- One of the two front uprights in a four-legged mast that carries the upper body of a standing robot figure.
- The four legs stand on the corners of a rectangle, 110 mm wide and 90 mm deep.
- Below: a 4 mm steel plate with a 10 mm vent hole under the leg's centre. Above: another 4 mm steel plate, its underside 771 mm higher.
- Someone who leans on the figure's tray loads the leg with up to 1,100 N lengthways. A push at the shoulders adds 30 N sideways at its top; both plates hold the leg's ends square.
- On one of the two, a cable loom is held by stick-on clips with 16 mm square feet, 501 and 661 mm up, on the side that faces the other front leg.
- Dry room, inside a cover.
- 300 needed a year.

Stiffness matters more than strength here, since any play at the waist shows at the head. I take 25 x 25 x 1.5 mm steel tube, which welds straight to both plates.

Lengthways it sees 1,100 N / 135 mm² = 8 MPa. The sideways push bends it with 30 N x 771 mm / 2 = 11.6 N m, or 12 MPa, and moves its top by about 0.5 mm. A thicker wall would gain little and add weight high up.

A round tube would carry this as well, but the cable clips need a flat. The square one leaves 19 mm between its corner radii for their 16 mm feet.

The only work is two square saw cuts, 771 mm apart. There are no holes: the plate below vents the tube during welding and coating. It is powder-coated together with the welded mast.

The part in OpenSCAD (millimetres):

```openscad
// Mast tube.

$fn = 96;

WAIST_Z = 960;
SKIRT_CAP_T = 5;          // the skirt hangs on the waist plate by its caps, free of the trunk
SKIRT_FLOAT = 1;
CHASSIS_Z = 20;
CHASSIS_T = 4;
MIDDLE_T = 5;
PILLAR_L = 146;
CHASSIS_TOP = CHASSIS_Z + CHASSIS_T;
DECK_Z = CHASSIS_TOP + PILLAR_L;
DECK_TOP = DECK_Z + MIDDLE_T;
TUBE = 25;
MAST_WALL = 1.5;
TUBE_R = 3;
FOOT_T = 4;
MAST_Z = DECK_TOP + FOOT_T;
WAIST_SPACER_T = SKIRT_CAP_T + SKIRT_FLOAT;
WAIST_PLATE_Z = WAIST_Z - WAIST_SPACER_T - FOOT_T;

function tube_radius(wall) = max(TUBE_R, wall + 1);

module rounded_square(size, r) {
    offset(r = r)
        square(size - 2 * r, center = true);
}

module box_tube(wall) {
    difference() {
        rounded_square(TUBE, tube_radius(wall));
        rounded_square(TUBE - 2 * wall, tube_radius(wall) - wall);
    }
}

linear_extrude(height = WAIST_PLATE_Z - MAST_Z)
    box_tube(MAST_WALL);
```
